A sprue picker's arm is swung by an air cylinder whose tail pivots on a stub standing out from a cast aluminium body. Design that stub.

Measure from the face of the body's boss.
- The boss has a 25 mm bore, 48 mm deep. An M6 set screw enters it radially, 36 mm in.
- The cylinder's tail lug is 20 mm wide with a 14 mm bore; its middle is 68 mm out.
- The cylinder pushes with 1,560 N, and a quarter more at the end of its stroke, square to the stub. It leans up to 17 degrees to either side, depending on the setting, and rocks a few degrees at every swing, for years.
- The lug must not creep off, and a fitter must be able to remove the cylinder from the free end.
- Oil mist and plastic dust are present.
- 300 a year.

This is a cantilever, so the section at the boss face decides it. 1,950 N at 68 mm gives 133 N m. On a full 25 mm diameter that is 86 MPa, comfortable for C45. I therefore keep 25 mm from the bore out to the lug, with no step at the face where bending peaks.

The seat is 0.04 mm over size for a press fit along its 48 mm. A groove 7 mm wide and 22 mm in diameter, centred 36 mm in, takes the set screw's tip, so the stub cannot work out even if the press fit relaxes. A plain round seat closes off the set screw's hole 7.5 mm before the stub is home, and traps air and oil at the bottom of the bore. A flat 0.6 mm deep along the seat, from the inner end to the groove, therefore lets them out by that hole; the set screw goes in afterwards. The flat is a little deeper than the seat's 0.5 mm lead-in, so that it runs out through the end face.

At 57.8 mm the stub steps down to a pin 0.08 mm under the lug's 14 mm bore. The pin is 20.4 mm long, so a washer on its end leaves the 20 mm lug free to rock. An M8 thread in that end takes the retaining screw.

Everything but that flat is round, so it is turned. The pin is induction hardened against wear, and pin and seat are ground.

The part in CadQuery (millimetres):

```python
"""Pivot stub."""

import cadquery as cq

LEAD_IN = 0.5
PRESS, SLIP = 0.04, 0.04  # over on the seat's diameter, under on the pin's radius
PITCH = {3: 0.5, 4: 0.7, 5: 0.8, 6: 1, 8: 1.25, 10: 1.5, 12: 1.75, 16: 2}
STUB_FACE = 68
STUB_SEAT_L = 48
STUB_GROOVE_AT, STUB_GROOVE_W, STUB_GROOVE_D = 36, 7, 22  # for the set screw that keeps the stub in
VENT_FLAT = 0.6  # depth of the flat that lets air and oil out of the blind bore
SWING_CYL_X = 136
SWING_LUG_W = 20
STUB_D, STUB_PIN_D = 25, 14

STUB_SHOULDER = SWING_CYL_X - SWING_LUG_W / 2 - STUB_FACE - 0.2
STUB_L = STUB_SHOULDER + SWING_LUG_W + 0.4
STUB_R = (STUB_D + PRESS) / 2  # one diameter, with no step where it leaves the body
STUB_GROOVE = [-STUB_GROOVE_AT - STUB_GROOVE_W / 2, -STUB_GROOVE_AT + STUB_GROOVE_W / 2]
PIN_R = STUB_PIN_D / 2 - SLIP
STUB = [
    (0, -STUB_SEAT_L),
    (STUB_R - LEAD_IN, -STUB_SEAT_L),
    (STUB_R, 1.5 - STUB_SEAT_L),
    (STUB_R, STUB_GROOVE[0]),
    (STUB_GROOVE_D / 2, STUB_GROOVE[0]),
    (STUB_GROOVE_D / 2, STUB_GROOVE[1]),
    (STUB_R, STUB_GROOVE[1]),
    (STUB_R, STUB_SHOULDER - LEAD_IN),
    (STUB_R - LEAD_IN, STUB_SHOULDER),
    (PIN_R + LEAD_IN, STUB_SHOULDER),
    (PIN_R, STUB_SHOULDER + LEAD_IN),
    (PIN_R, STUB_L - LEAD_IN),
    (PIN_R - LEAD_IN, STUB_L),
    (0, STUB_L),
]

# tapped hole in the end of the pin
TAP_D, TAP_DEPTH = 8, 13
TAP_CORE = round(TAP_D - PITCH[TAP_D], 1)
TAP_DRILLED = TAP_DEPTH + 3 * PITCH[TAP_D]

stub = cq.Workplane("XZ").polyline(STUB).close().revolve(360, (0, 0), (0, 1))

# from the groove out through the inner end
vent = (
    cq.Workplane("XY")
    .box(STUB_D, STUB_D, STUB_D)
    .translate((VENT_FLAT - STUB_R - STUB_D / 2, 0, -STUB_GROOVE_AT - STUB_D / 2))
)

result = (
    stub.cut(vent)
    .faces(">Z")
    .workplane(origin=(0, 0, STUB_L))
    .cboreHole(TAP_CORE, TAP_D, TAP_DEPTH, TAP_DRILLED)
)
```
